An air shower's wall modules need an upright trim at the end of their passage side, between the outer shell and the removable panels. This one also holds a light-beam sensor.

Measured from the module's middle (y) and its passage face (x = 0):
- The shell's end has its inner face at y = 399 and starts at x = 1; the trim is welded to it.
- The panel opening begins at y = 345. A separate lip, welded to the trim, has its panel seat at x = 15.
- Height 2000, floor to roof.
- Sensor M18, 24 mm hexagon, at y = 372.5, 1000 above the floor, looking across the passage.
- The same piece must suit modules of both hands.
- Clean air, wiped with isopropanol.
- 480 a year.

Wiping and clean air call for bare 304, and a long constant section calls for the laser and the brake. I use 1.0 mm sheet and leave the film on during folding.

The section has three legs. A 65 return lies inside the shell's end and gives a wide strip for spot welds. The face is 54 wide and closes the gap from y = 345 to 399. A 14 reveal turns in at the panel opening and stops 1 mm short of the lip's seat. Bends have an inside radius of 3, so the face has no sharp edge to wipe round.

The sensor hole is 18.5, on the flat of the face. It sits at exactly half height, so the stile can be turned end for end and one piece serves both hands.

The part in CadQuery (millimetres):

```python
"""Sensor stile. x and y are the module's; z = 0 is at half height, 1000 above the floor."""

import cadquery as cq

PASSAGE_H = 2000
MODULE_L = 800
SHEET = 1
STILE_BEND = 3
STILE_W = 55
STILE_RETURN = 65
REBATE = 15
END_Y = MODULE_L / 2
OPENING_Y = END_Y - STILE_W
SENSOR_Y = END_Y - STILE_W / 2
SENSOR_HOLE = 18.5

edge = END_Y - SHEET
section = [
    (STILE_RETURN, edge),
    (0, edge),
    (0, OPENING_Y),
    (REBATE - SHEET, OPENING_Y),
    (REBATE - SHEET, OPENING_Y + SHEET),
    (SHEET, OPENING_Y + SHEET),
    (SHEET, edge - SHEET),
    (STILE_RETURN, edge - SHEET),
]
piece = cq.Workplane("XY").polyline(section).close().extrude(PASSAGE_H / 2, both=True)

# The bends: inner faces first, then outer
piece = piece.edges("|Z").filter(lambda e: abs(e.Center().x - SHEET) < 0.01).fillet(STILE_BEND)
piece = piece.edges("|Z").filter(lambda e: abs(e.Center().x) < 0.01).fillet(STILE_BEND + SHEET)

sensor_hole = (
    cq.Workplane("YZ", origin=(0, SENSOR_Y, 0))
    .circle(SENSOR_HOLE / 2)
    .extrude(4, both=True)
)

result = piece.cut(sensor_hole)
```
